We need the upper of two plates that tie together the arms of a quadcopter; 120 a year. Datum is the plate's centre, x to the right, y to the tail. Positions repeat in all four quadrants unless I say otherwise.

Below it, all tapped M3:
- arm hinges at (73.3, 126.5), (85.4, 113.1), (65.9, 119.8) and (78.0, 106.4)
- leg sockets at (66, 9) and (83.5, 9)
- pillars at (36, 90) and (36, 122)

Above it, two pillars for the cover stand at (±44, 84) only. On each hinge lies the arm's locking tongue, 14 mm wide and level with this plate; it reaches inward to 6 mm from the line through the two outer screws. An avionics tray of 112 x 106 mm with 6 mm corners lies in the middle, flush with this plate, and lifts out upward to free a live 50 V board underneath. In flight each hinge pushes inward with 354 N, at 42 degrees to x. Between y = -25 and 70 the cover leaves 88 mm on each side of the centre.

The loads lie in the plane of the plate, so a flat sheet does the job. I rout it from 2 mm phenolic laminate, which insulates above the live board and needs no tool but the cutter.

The opening for the tray is 112.8 x 106.8 mm, 0.4 mm clear all round. That leaves a strip 31 mm wide on each side. Less two screw holes, its section is 24.3 x 2 mm, and the lengthwise share of a hinge's push, 237 N, gives about 5 MPa. The leg sockets hold the strips at mid-length.

All 34 holes are 3.4 mm, so that M3 screws find their threads in many separate pieces. The thinnest lands, 2.3 mm, are outside the outer screws of hinges and leg sockets; at the sockets the plate stops at 87.5 mm to clear the cover, and at the hinges 4 mm outside the screws' centres, 2 mm short of the locking tongues. The corners follow the hinges' heading. Two windows, 60 x 44 and 20 x 20 mm, take out laminate that no screw uses.

The part in CadQuery (millimetres):

```python
"""Upper plate."""

import math
import cadquery as cq

ROTOR_X, ROTOR_Y = 335, 350
ARM_ANGLE, ARM_REACH = 42, 325  # reach: from the hinge's joint face to the rotor axis
PLATE = 2
FRAME_SPACERS = [(i * 36, y) for i in (-1, 1) for y in (-122, -90, 90, 122)]
UPPER_END, UPPER_WAIST, UPPER_SETBACK = 132, 87.5, 15
UPPER_WINDOWS = [(0, 92, 60, 44), (0, -114, 20, 20)]  # x, y, width, length
TRAY_SIZE, TRAY_GAP = (112, 106), 0.4  # lies flush in the upper plate and lifts out to free the power board
BLOCK_SCREWS = (-19, -29)
SCREW_ROW = 9
LEG_X = 80
LEG_SCREWS = (-14, 3.5)
HATCH_Y = 26
REAR_PILLARS = [(i * 44, 58 + HATCH_Y) for i in (-1, 1)]
CLEAR = 3.4


def both_sides(half):
    """An outline from its +x half, which runs from -y to +y."""
    return [*half, *((-x, y) for x, y in reversed(half))]


def arm_spot(side, end, x, y):
    """A point given in an arm's frame: x outward from its joint face, y across."""
    along_x = side * math.cos(math.radians(ARM_ANGLE))
    along_y = end * math.sin(math.radians(ARM_ANGLE))
    return (side * ROTOR_X + (x - ARM_REACH) * along_x - y * along_y,
            end * ROTOR_Y + (x - ARM_REACH) * along_y + y * along_x)


def deck_screws():
    """Where hinge blocks, leg sockets and spacers are screwed to the upper plate."""
    blocks = [arm_spot(side, end, x, j * SCREW_ROW)
              for side in (-1, 1) for end in (-1, 1) for x in BLOCK_SCREWS for j in (-1, 1)]
    legs = [(side * (LEG_X + x), j * SCREW_ROW) for side in (-1, 1) for x in LEG_SCREWS for j in (-1, 1)]
    return blocks + legs + FRAME_SPACERS


def window(x, y, width, length, radius):
    return cq.Workplane("XY").center(x, y).rect(width, length).extrude(PLATE).edges("|Z").fillet(radius)


def block_corner(end, x, y):
    """A point on the right-hand hinge block, x from its joint face; y counts away from the middle of the aircraft."""
    return arm_spot(1, end, x, y * end)


lug = SCREW_ROW + 5
half = [(45, -UPPER_END), block_corner(-1, -UPPER_SETBACK, lug), block_corner(-1, -UPPER_SETBACK, -lug), (UPPER_WAIST, -90),
        (UPPER_WAIST, 90), block_corner(1, -UPPER_SETBACK, -lug), block_corner(1, -UPPER_SETBACK, lug), (45, UPPER_END)]
opening = window(0, 0, *(size + 2 * TRAY_GAP for size in TRAY_SIZE), 6 + TRAY_GAP)

plate = cq.Workplane("XY").polyline(both_sides(half)).close().extrude(PLATE).edges("|Z").fillet(3)
for cut in [opening, *(window(*w, 6) for w in UPPER_WINDOWS)]:
    plate = plate.cut(cut)

result = (
    plate.faces(">Z").workplane(origin=(0, 0, 0))
    .pushPoints(deck_screws() + REAR_PILLARS)
    .hole(CLEAR)
)
```
